We want one pad that mounts any of the four casters of a warehouse AGV to its suspension, so 1,200 identical pieces a year.

Datum is the caster's swivel axis. The caster's top plate is 92 mm square and 6 mm thick, with four 9 mm holes on 70 x 70 mm, screwed from below. At the rear, the pad hangs under a 15 mm steel plate standing on edge, 50 to 65 mm to one side of the axis. On that same side a rubber buffer, 28 mm wide by 18 mm, is centred 85 mm out and must meet the pad's underside at the end of travel. At the front, the 15 mm plate runs straight over the axis, and a 12 mm plunger pushes up with 2.1 kN, centred 90 mm out under it.

The body's skin begins 106 mm out beside the axis, and curves in to 91 mm out at 46 mm further toward the machine's end. A caster carries up to 1.6 kN, and its wheel trails the axis by 25 mm.

To serve both places, the pad needs a mounting square, a strip that reaches under the offset plate, and a tongue for buffer or plunger. All are flat, so I laser-cut it from 8 mm S235 and weld it to the suspension plate, then tap the four M8 holes.

The square matches the caster at 92 mm. It continues at full width to 68 mm from the axis, which covers the plate at 50 to 65 mm with room for a weld. The worst case is the wheel trailing away from that plate: 1,600 × 75 = 120 N m on a 92 x 8 section, about 122 MPa against a yield of 235.

The tongue is 36 mm wide, for the 28 mm buffer, and ends at 96 mm. That just covers the plunger's far edge and stays about 7 mm inside the curved skin. At the front the plate above backs the tongue against the plunger's push.

The model, in CadQuery:

```python
"""Caster pad. At the rear its tongue points outward and meets a buffer; at the front it points inward and lies on a plunger."""

import cadquery as cq

CASTER_Y = 170
CASTER_PLATE = 92
CASTER_SCREWS = (70, 70)
PAD_T, PAD_EXTRA, TONGUE_W = 8, 22, 36
STOP_POST = (30, 20)
STOP_Y = 255

edge, tip = CASTER_PLATE / 2, STOP_Y - CASTER_Y + STOP_POST[1] / 2 + 1
# x, y and corner radius
half = [(edge, -edge, 6), (edge, edge + PAD_EXTRA, 6), (TONGUE_W / 2, edge + PAD_EXTRA, 5), (TONGUE_W / 2, tip, 3)]

p = (
    cq.Workplane("XY")
    .polyline([(x, y) for x, y, r in half] + [(-x, y) for x, y, r in half[::-1]])
    .close()
    .rarray(*CASTER_SCREWS, 2, 2)
    .circle(4)
    .extrude(PAD_T)
)
for x, y, r in half:
    p = (
        p.edges("|Z")
        .filter(lambda e: abs(abs(e.Center().x) - x) < 0.01 and abs(e.Center().y - y) < 0.01)
        .fillet(r)
    )

result = p
```
